Two gear spindles in a small servo need bearings at both ends, and one design should serve all four places.

The spindles run between two parallel aluminium walls, 10.95 mm apart. Each wall has 4.0 mm bores, at least 3.2 mm deep, with a 0.3 mm lead-in that opens the mouth to 4.6 mm. The spindles' journals are 2.488 mm in diameter, 3.0 mm long at one end and 3.3 mm at the other, with 0.3 mm chamfers. The gears on each spindle make a stack 9.8 mm long that turns against your part, and we want 0.15 mm of total end play.

The worst place sees about 400 N radially at stall, almost without motion. Running free under light load, the faster spindle makes 1,450 rpm, and the end face of one stack 4,230 rpm. Grease is present. Another gear passes close by the wall, so keep whatever stands out from it within 0.6 mm. We build 1,500 servos a year, so 6,000 pieces.

High load at standstill and light load at speed suit a greased plain bearing. I use phosphor bronze, turned with seat and bore in one chucking so that they are concentric.

The thrust room sets the flange: (10.95 - 9.8 - 0.15) / 2 = 0.5 mm at each end. It is 5 mm across, which gives the stack's end a bronze face to run on and a stop for pressing in.

The body is 2.8 mm long, so it does not touch the bottom of a 3.2 mm bore. At 4.025 mm it is a 0.025 mm press in the aluminium. The bore is 2.5 mm, for 0.012 mm of running play; since pressing closes it, it is reamed again in place.

After the 0.2 mm lead-in, the journal's chamfer and the 0.15 mm of end play, 2.35 mm of the shorter journal bears. That gives 400 / (2.35 × 2.5) = 68 MPa at stall. The 0.3 mm chamfer on the outside helps the bush enter its seat.

CAD program (FreeCAD, mm):

```python
"""Gear bush."""

import FreeCAD as App
import Part
from FreeCAD import Vector

LEAD_IN = 0.3
BUSH_PRESS = 0.025
THRUST_T = 0.5
JOURNAL_D = 2.5
BORE_BREAK = 0.2
BUSH_D, BUSH_L, BUSH_FLANGE_D, BUSH_BREAK = 4, 2.8, 5, 0.3


def seat(d, deep, mouth=LEAD_IN):
    """Cutter for a bore with a lead-in that runs down from z = 0."""
    hole = Part.makeCylinder(d / 2, deep, Vector(0, 0, -deep))
    lead_in = Part.makeCone(d / 2, d / 2 + mouth, mouth, Vector(0, 0, -mouth))
    return hole.fuse(lead_in).removeSplitter()


bore = JOURNAL_D
outside = BUSH_D + BUSH_PRESS
length = BUSH_L
flange_d = BUSH_FLANGE_D
flange_t = THRUST_T

bush = Part.makeCylinder(flange_d / 2, flange_t, Vector(0, 0, -flange_t))
bush = bush.fuse(Part.makeCylinder(outside / 2, length)).removeSplitter()
top_edges = [e for e in bush.Edges if e.CenterOfMass.z > length - 0.01]
bush = bush.makeChamfer(BUSH_BREAK, top_edges)

cutter = seat(bore, flange_t + length, BORE_BREAK)
cutter.rotate(Vector(0, 0, 0), Vector(1, 0, 0), 180)
cutter.translate(Vector(0, 0, -flange_t))
bush = bush.cut(cutter).removeSplitter()

result = bush
Part.show(result)
```
